Between the dinosaur's lower jaw and its neck there is a gap that has to stay closed to rain and eyes while both move. Yours is the right half.

Datum: the head's upright turning axis at ground level, head straight. The jaw's rear edge is a half oval from 100 mm ahead, 238 mm out and 1360 mm high, to the centre line 165 mm ahead and 1026 mm high; it is 246 mm out at its widest. The neck's edge stands 75 mm behind the axis, 258 mm out at its widest, and ends on the centre line 1046 mm high. Both hides are soft foam. At the corner of the mouth you meet the nape's cover, and below, the left half.

The head turns 20° each way. The jaw swings about a cross axis 290 mm ahead and 1290 mm high, 15° up and 12° down from the fitted pose. We fit the cover with the head 16° to the right. 30 a year.

In the fitted pose the gap beside the mouth is only about 106 mm. With the head fully left it grows to about 260 mm. No thin sheet stretches that far for long, so the cover must unfold.

It is moulded in skinned foam with a 3.5 mm wall and three folds running round the throat. Along every line from jaw to neck the folded length is at least 3% more than the widest gap there, so the folds open without pulling on the glue. Each fold is at least 26 mm wide.

The front and back edges thicken to 7 mm and follow the two hides, to which they are glued. Nothing slides, and rain finds no lap. At the corner of the mouth the upper edge runs into a pleat, where it joins the nape's cover on a slant that gives the mould draft. The piece is moulded square to its middle fold, halfway between the directions of head and neck.

The model, in CadQuery:

```python
"""Right throat gaiter."""

import math
import cadquery as cq

HEAD_X, HEAD_YAW, HEAD_SWING = -2150, 16, 20
JAW_X = -290
JAW_Z = 1290
JAW_SHUT = 15
JAW_STOP = 12
GAITER_HEM = 7
SLACK = 1.03
WALL, FOLDS = 3.5, 3
FOLD_WIDTH = 26
FOLD_DEPTH = 6
THROAT, NAPE = 9, 16  # points round the throat, and round the nape above it
TRUNK_FULL = 2.3
TRUNK_WAIST = 0.54
JAW_WAIST, JAW_FULL = 0.3, 2.5
KEEL = 2
NECK_END = (-2075, 0, 1900, -2075, 0, 1046, 258)  # rungs: from a, to b, and the half width between them
JAW_END = (-100, 238, 1360, -165, 0, 1026, 246)
SKULL_LIP = (-100, 242, 1400)
LEDGE_Z, LEDGE_HEIGHT = 1330, -7  # the neck's lower ledge at its front end, and the height of the first column there


def random_shares(name, count):
    """Random numbers from 0 to 1, always the same for a name: a Mersenne twister seeded with the name and its SHA-512."""
    long, short = 2**64 - 1, 2**32 - 1
    turn = lambda x, n: (x >> n | x << (64 - n)) & long

    def cube_root(n):
        root = 0
        for bit in reversed(range(68)):
            if (root | 1 << bit) ** 3 <= n:
                root |= 1 << bit
        return root

    primes = [n for n in range(2, 410) if all(n % d for d in range(2, n))]
    start = [math.isqrt(p << 128) & long for p in primes[:8]]
    text = name.encode()
    block = (text + b"\x80").ljust(112, b"\0") + (8 * len(text)).to_bytes(16, "big")
    words = [int.from_bytes(block[k:k + 8], "big") for k in range(0, 128, 8)]
    for k in range(16, 80):
        u, v = words[k - 15], words[k - 2]
        s0 = turn(u, 1) ^ turn(u, 8) ^ (u >> 7)
        s1 = turn(v, 19) ^ turn(v, 61) ^ (v >> 6)
        words.append((words[k - 16] + s0 + words[k - 7] + s1) & long)
    a, b, c, d, e, f, g, h = start
    for prime, word in zip(primes, words):
        t1 = h + (turn(e, 14) ^ turn(e, 18) ^ turn(e, 41)) + ((e & f) ^ (~e & g)) + (cube_root(prime << 192) & long) + word
        t2 = (turn(a, 28) ^ turn(a, 34) ^ turn(a, 39)) + ((a & b) ^ (a & c) ^ (b & c))
        a, b, c, d, e, f, g, h = (t1 + t2) & long, a, b, c, (d + t1) & long, e, f, g
    digest = b"".join(((u + v) & long).to_bytes(8, "big") for u, v in zip(start, (a, b, c, d, e, f, g, h)))

    seed = int.from_bytes(text + digest, "big")
    key = [(seed >> (32 * k)) & short for k in range((seed.bit_length() + 31) // 32)]
    state = [19650218]
    for k in range(1, 624):
        state.append((1812433253 * (state[-1] ^ (state[-1] >> 30)) + k) & short)
    i = 1
    for step in range(624 + 623):
        last = state[i - 1] ^ (state[i - 1] >> 30)
        if step < 624:
            j = step % len(key)
            state[i] = ((state[i] ^ (last * 1664525)) + key[j] + j) & short
        else:
            state[i] = ((state[i] ^ (last * 1566083941)) - i) & short
        i += 1
        if i == 624:
            state[0], i = state[623], 1
    state[0] = 0x80000000

    draws = []
    for k in range(2 * count):
        y = (state[k] & 0x80000000) | (state[k + 1] & 0x7FFFFFFF)
        y = state[k + 397] ^ (y >> 1) ^ (0x9908B0DF if y & 1 else 0)
        y ^= y >> 11
        y ^= (y << 7) & 0x9D2C5680
        y ^= (y << 15) & 0xEFC60000
        draws.append(y ^ (y >> 18))
    return [((u >> 5) * 2**26 + (v >> 6)) / 2**53 for u, v in zip(draws[::2], draws[1::2])]


def mix(a, b, t):
    return [u + (v - u) * t for u, v in zip(a, b)]


def fade(value, none, full):
    t = min(max((value - none) / (full - none), 0), 1)
    return t * t * (3 - 2 * t)


def inset(rung, wall, lip=False):
    """The rung inside a wall; at a lip the wall ends open."""
    ax, ay, az, bx, by, bz, wide = rung
    t = wall / math.hypot(bx - ax, bz - az)
    a, b = mix(rung[:3], (bx, ay, bz), t), mix(rung[3:6], (ax, by, az), t)
    if lip:
        a = (ax + 3 * (ax - bx) / (az - bz), ay - 0.7 * wall, az + 3)
    return (*a, *b, wide - math.copysign(wall, wide - min(ay, by)))


def unit_section(waist, full):
    """Shares of the way from a to b, and of the swell."""
    turns = [math.pi * k / 120 for k in range(121)]
    return [(waist + (-waist if k < 60 else 1 - waist) * abs(math.cos(turn)) ** (2 / full), math.sin(turn) ** (2 / full) if 0 < k < 120 else 0) for k, turn in enumerate(turns)]


def section_points(rung, shares, waist, full):
    """Points at shares of the way along a rung's section."""
    ax, ay, az, bx, by, bz, wide = rung
    fine = [(ax + (bx - ax) * s, wide * across + (ay if s < waist else by) * (1 - across), az + (bz - az) * s) for s, across in unit_section(waist, full)]
    run = [0]
    for p, q in zip(fine, fine[1:]):
        run.append(run[-1] + math.dist(p, q))
    points = []
    for share in shares:
        s = run[-1] * share
        k = min(sum(r <= s for r in run), 120) - 1
        points.append(mix(fine[k], fine[k + 1], (s - run[k]) / (run[k + 1] - run[k])))
    return points


def evenly(first, last, count):
    return [first + (last - first) * k / (count - 1) for k in range(count)]


def length_of(line):
    return sum(map(math.dist, line, line[1:]))


def stitch(a, b):
    """The triangles between two lines."""
    triangles, i, j = [], 0, 0
    while i < len(a) - 1 or j < len(b) - 1:
        on_a = j == len(b) - 1 or i < len(a) - 1 and math.dist(a[i + 1], b[j]) < math.dist(a[i], b[j + 1])
        triangles.append((a[i], b[j], a[i + 1] if on_a else b[j + 1]))
        i, j = i + on_a, j + (not on_a)
    return triangles


def skin_of(points, like):
    """Each mesh of a net is parted along its shorter diagonal, as it is in the net that it is like."""
    meshes, guides = ([mesh for row, after in zip(rows, rows[1:]) for mesh in zip(row, row[1:], after[1:], after)] for rows in (points, like))
    return [half for (a, b, c, d), (p, q, r, s) in zip(meshes, guides) for half in (((a, b, c), (a, c, d)) if math.dist(p, r) < math.dist(q, s) else ((a, b, d), (b, c, d)))]


def borders(points):
    """The first and last row of a net and its first and last column."""
    return [points[0], points[-1], [row[0] for row in points], [row[-1] for row in points]]


def neck_shares():
    """Where the columns of the throat cross the front rung of the neck: the first runs along its lower ledge."""
    points, step = section_points(NECK_END, evenly(0, 1, 201), TRUNK_WAIST, TRUNK_FULL), 0.016
    lower = next(k / 200 for k, (_, _, z) in enumerate(points) if z < LEDGE_Z)
    return [lower, *evenly(lower + step, 1, THROAT)]


def parallel(line, wall):
    """The line that runs at wall to the left of a line of points in a plane, with mitred corners."""
    lefts = [cq.Vector(a[1] - b[1], b[0] - a[0]).normalized() for a, b in zip(line, line[1:])]
    corners = [cq.Vector(*p) + (m + n) * (wall / (1 + m.dot(n))) for p, m, n in zip(line, lefts[:1] + lefts, lefts + lefts[-1:])]
    return [(p.x, p.y) for p in corners]


def hide_end(rung, shares, waist, full, lip=False):
    """Points along a rung of a hide, each with the point one further into its wall."""
    outer, inner = ([cq.Vector(*p) for p in section_points(r, shares, waist, full)] for r in (rung, inset(rung, GAITER_HEM, lip)))
    return [(p, p + (q - p).normalized()) for p, q in zip(outer, inner)]


def place(at, axis=(0, 0, 1), angle=0):
    return cq.Location(cq.Vector(*at)) * cq.Location(cq.Vector(0, 0, 0), cq.Vector(*axis), angle)


def moved(location, point):
    return cq.Vector(*(location * cq.Location(point)).toTuple()[0])


HEAD = place((HEAD_X, 0, 0), angle=-HEAD_YAW)
JAW_POSES = [place((JAW_X, 0, JAW_Z), (0, 1, 0), angle) * place((-JAW_X, 0, -JAW_Z)) for angle in (-JAW_STOP, 0, JAW_SHUT)]


def gaiter_ends():
    """For each line along the throat: its front end, its back end, and the narrowest and the widest gap between them."""
    jaw = hide_end(JAW_END, evenly(0, 1, THROAT), JAW_WAIST, JAW_FULL, lip=True)
    upper, lower = cq.Vector(*SKULL_LIP), jaw[0][0]
    jaw[0] = (lower, lower - cq.Vector(0, 1, 0))
    tuck = math.sqrt(max((SLACK * (moved(pose, lower) - upper).Length) ** 2 for pose in JAW_POSES) - (lower - upper).Length ** 2) / 2
    corner = [(upper + lower) * 0.5 - cq.Vector(0, tuck + k, -k / 4) for k in (0, 1)]  # a pleat runs back from the corner of the mouth; nape and throat are joined in it, on a slant that gives their moulds draft
    back = hide_end(NECK_END, neck_shares(), TRUNK_WAIST, TRUNK_FULL)
    turns = [place((HEAD_X, 0, 0), angle=turn) for turn in (-HEAD_SWING, 0, HEAD_SWING)]
    ends = []
    for j, (a, b) in enumerate(zip([corner, *jaw], back)):
        poses = JAW_POSES if j else JAW_POSES[1:2]
        gaps = [(moved(turn * pose, a[0]) - b[0]).Length for turn in turns for pose in poses]
        ends.append(([moved(HEAD, p) for p in a], b, min(gaps), max(gaps)))
    return ends


def gaiter_nets():
    """Outside and inside of the throat. Along each line its folds are as deep as its widest gap needs."""
    ends, columns = gaiter_ends(), []
    deep = [0.9 + (1.1 - 0.9) * share for share in random_shares("Head", FOLDS)]
    for j, (a, b, least, most) in enumerate(ends, NAPE):
        gap, on_seam = (b[0] - a[0]).Length, j == NAPE + THROAT

        def at(run, depth):
            p, q = (end[0] + (end[1] - end[0]) * depth for end in (a, b))
            return p + (q - p) * (run / gap)

        steep = j - NAPE < 2  # the side of the pleat
        facing, half = fade(abs((b[1] - b[0]).y), 0.15, 0.55), max((gap - least) / FOLDS, FOLD_WIDTH) / 2
        land = (gap - 2 * half * FOLDS) / (FOLDS + 1)
        middles = [land + half + i * (land + 2 * half) + 0.25 * max(land - 4 * WALL, 0) * facing * math.sin(j / 1.9 + 2.3 * i) for i in range(FOLDS)]
        skew = (b[0] - a[0]).getAngle(at(gap / 2, 1) - at(gap / 2, 0))
        cos, sin = math.cos(skew), math.sin(skew)
        folded = lambda depth: [(0, 0), *(p for middle, share in zip(middles, deep) for p in ((middle - half, 0), (middle, depth * share), (middle + half, 0))), (gap, 0)]
        true = lambda line: [(run + d * cos, d * sin) for run, d in line]
        outside = next(line for line in map(folded, range(FOLD_DEPTH, 99)) if length_of(true(line)) >= most * SLACK)
        inside = [(0, GAITER_HEM), *((u - v * cos / sin, v / sin + WALL * steep) for u, v in parallel(true(outside), WALL)[1:-1]), (gap, GAITER_HEM)]
        sunk = [-LEDGE_HEIGHT * (j == NAPE) * fade(run, 0, gap / 2) for run, _ in outside]
        columns.append([[at(run, d + more - keel) for (run, d), more in zip(line, sunk)] for line, keel in ((outside, KEEL * on_seam), (inside, 0))])
    return [[list(row) for row in zip(*surface)] for surface in zip(*columns)]


HALFWAY = place((0, 0, 0), angle=HEAD_YAW / 2) * place((-HEAD_X, 0, 0))  # the head's gaiters are drawn square to their middle fold


def facet(*corners):
    return cq.Face.makeFromWires(cq.Wire.makePolygon([cq.Vector(*p) for p in corners], close=True))


def closed(faces):
    """The solid that a set of faces shuts in."""
    solid = cq.Solid.makeSolid(cq.Shell.makeShell(faces))
    return solid if solid.Volume() > 0 else cq.Solid.makeSolid(cq.Shell.makeShell(faces[::-1]))


def walled(outer, inner):
    """The solid between two nets."""
    triangles = skin_of(outer, outer) + skin_of(inner, outer)
    for a, b in zip(borders(outer), borders(inner)):
        triangles += stitch(a, b)
    return closed([facet(*triangle) for triangle in triangles])


# The throat is glued to the jaw, the neck and the nape
outer, inner = ([[moved(HALFWAY, p).toTuple() for p in row] for row in surface] for surface in gaiter_nets())

result = cq.Workplane(obj=walled(outer, inner))
```
